Two small openings in the top of a cryopump's vessel take removable fittings: a pressure relief line and a sensor feedthrough. One design of base must serve both.
- Vessel plate: 304 stainless, 10 mm thick, 18 mm through hole. The joint is permanent, vacuum-tight and reached from inside the vessel.
- The joint face for the fitting is level, 21 mm above the plate.
- Each fitting has a flat flange, 42 mm across and 7 mm thick, four 4.5 mm holes on 33 mm, and a pilot 15.85 mm across and 4 mm long.
- Seal: FKM O-ring, 16 × 2.5 mm.
- On the relief side a mesh strainer hangs through the base: 12.5 mm body, rim 15.8 mm across and 0.9 mm thick. The fitting traps the rim.
- Vacuum 1e-9 mbar. Atmosphere holds a fitting on with 35 N; gas at 20 kPa lifts it with 7 N.
- Two per pump: 600 a year.

The base needs a weld at one end and a bolted seal at the other. It is turned from 304 bar, to suit the plate, with the seal side last; the threads are tapped on the mill.

The flange is 42 mm across and 7 mm thick, with four M4 threads on 33 mm. They run right through, but outside the seal, so they open only to air.

The O-ring sits in a step 22.6 mm across and 1.9 mm deep, which squeezes it 24%. The fitting's pilot forms the inner wall. The 16 mm pilot bore is 5 mm deep, 1 mm more than the pilot is long, and that gap holds the strainer's 0.9 mm rim. The 14 mm bore below clears the strainer's body by 0.75 mm all round.

The stem is 19 mm across and rests on the plate. Its 17.9 mm spigot goes 9 mm into the hole, leaving 1 mm of depth for a weld from inside.

The model, in CadQuery:

```python
"""Top stub. Z = 0 is the joint face for the fitting, Z points up, and the top of the vessel plate is at Z = -21."""

from math import cos, radians, sin
import cadquery as cq

GLAND = {1.5: (1.15, 2), 2: (1.5, 2.65), 2.5: (1.9, 3.3), 3.5: (2.7, 4.7)}  # O-ring cord: depth, width
STUB_D, STUB_BORE, STUB_SPIGOT, STUB_H, WELD_IN = 19, 14, 18, 21, 9
PAD_D = 42
PAD_T = 7
PAD_PCD = 33
PAD_PILOT = 16
PILOT_H = 4


def polar(r, *angles):
    return [(r * cos(radians(a)), r * sin(radians(a))) for a in angles]


def circle_of(r, n, start=0):
    return polar(r, *[start + i * 360 / n for i in range(n)])


PAD_SCREWS = circle_of(PAD_PCD / 2, 4, 45)

length = STUB_H
spigot = WELD_IN

depth, width = GLAND[2.5]
pad = cq.Workplane("XY").circle(PAD_D / 2).extrude(-PAD_T).edges("%CIRCLE").chamfer(0.5)
stub = cq.Workplane("XY").circle(STUB_D / 2).extrude(-length)
tail = cq.Workplane("XY").circle((STUB_SPIGOT - 0.1) / 2).extrude(-length - spigot)

result = (
    pad.union(stub)
    .union(tail)
    .faces(">Z").workplane(origin=(0, 0, 0))
    .hole(STUB_BORE, length + spigot)
    .faces(">Z").workplane(origin=(0, 0, 0))
    .hole(PAD_PILOT, PILOT_H + 1)
    .faces(">Z").workplane(origin=(0, 0, 0))
    .hole(PAD_PILOT + 2 * width, depth)
    .faces(">Z").workplane(origin=(0, 0, 0))
    .pushPoints(PAD_SCREWS)
    .hole(4, PAD_T)
)
```
